One wheel of a small floor robot does most of the pulling, through a soft tyre. This is the hard wheel inside the tyre. Distances run along the axle from the wheel's middle plane, outward positive.
- Axle: steel, 4 mm across, ends at +3.7 mm; the wheel must turn with it and find its place by itself.
- Carrier wall: face at −4.6 mm; the wheel turns beside it without rubbing.
- Tyre: 30 mm outside, 7 mm wide, at least 1.5 mm thick everywhere under a 0.4 mm tread. It must neither creep round nor walk off sideways, and is fitted without glue.
- Load: 45 N on the wheel when someone leans on the robot; 117 mN m with the motor stalled.
- Indoor floors, some damp.
- Quantity: 50,000 a year.

The tyre leaves room for a rim of 24 mm. To hold it without glue I give the rim two things. A rib round the middle, 1.6 mm wide and 0.8 mm high, stops it walking off. Six rounded keys across the rim stop it creeping: 117 mN m at 12 mm radius is 10 N, under 2 N a key. The rubber is still 2.2 mm thick over the rib, or 1.8 mm under the tread.

The wheel is moulded in acetal, stiff and tough enough for a press fit and untroubled by damp. The hub is 7.4 mm across with a 3.94 mm bore, so it grips the axle by 0.06 mm with 1.7 mm of wall. Its outer end is closed by a 1 mm floor. The axle stops there, which places the wheel without a gauge. The inner end stays 0.2 mm clear of the carrier.

Rim and web are about 1.6 mm thick, so that the moulding cools evenly and stays round.

The model, in FreeCAD:

```python
"""Drive wheel."""

import FreeCAD as App
import Part
from FreeCAD import Vector

PILOT = 2.1
WHEEL_W = 7
WHEEL_Y = 13.8
RIM_D = 24
RIM_RIB_D = 25.6
RIM_RIB_W = 1.6
RIM_KEYS = 6
RIM_KEY_D = 1.4
PRESS_FIT = 0.06
AXLE_D = 4
AXLE_HUB_D = 7.4
AXLE_END = 17.5
CARRIER_W = 18.4


def pin_hole(place, mouth, end, d=PILOT, lead=0.3):
    """A straight hole with a lead-in at its mouth."""
    base, axis = Vector(*place, mouth), Vector(0, 0, end - mouth)
    hole = Part.makeCylinder(d / 2, abs(end - mouth), base, axis)
    return hole.fuse(Part.makeCone(d / 2 + lead, d / 2, lead, base, axis))


r, half, hub, end = RIM_D / 2, WHEEL_W / 2, WHEEL_Y - CARRIER_W / 2 - 0.2, AXLE_END - WHEEL_Y
rim = [(AXLE_HUB_D / 2, 0.8), (r - 1.6, 0.8), (r - 1.5, half), (r - 0.4, half), (r, half - 0.4), (r, RIM_RIB_W / 2), (RIM_RIB_D / 2, RIM_RIB_W / 2 - 0.3)]
profile = [(0, -hub), (AXLE_HUB_D / 2 - 0.1, -hub), *[(x, -z) for x, z in rim], *reversed(rim), (AXLE_HUB_D / 2 - 0.1, end + 1), (0, end + 1)]
points = [Vector(x, 0, z) for x, z in profile]
wheel = Part.Face(Part.makePolygon(points + points[:1])).revolve(Vector(0, 0, 0), Vector(0, 0, 1), 360)

keys = []  # keys drive the tyre
for i in range(RIM_KEYS):
    key = Part.makeCylinder(RIM_KEY_D / 2, WHEEL_W - 1, Vector(r, 0, -(WHEEL_W - 1) / 2))
    keys.append(key.rotated(Vector(0, 0, 0), Vector(0, 0, 1), i * 360 / RIM_KEYS))
wheel = wheel.multiFuse(keys).removeSplitter()

wheel = wheel.cut(pin_hole((0, 0), -hub, end, AXLE_D - PRESS_FIT))  # the axle stops on its floor

result = wheel.removeSplitter()
Part.show(result)
```
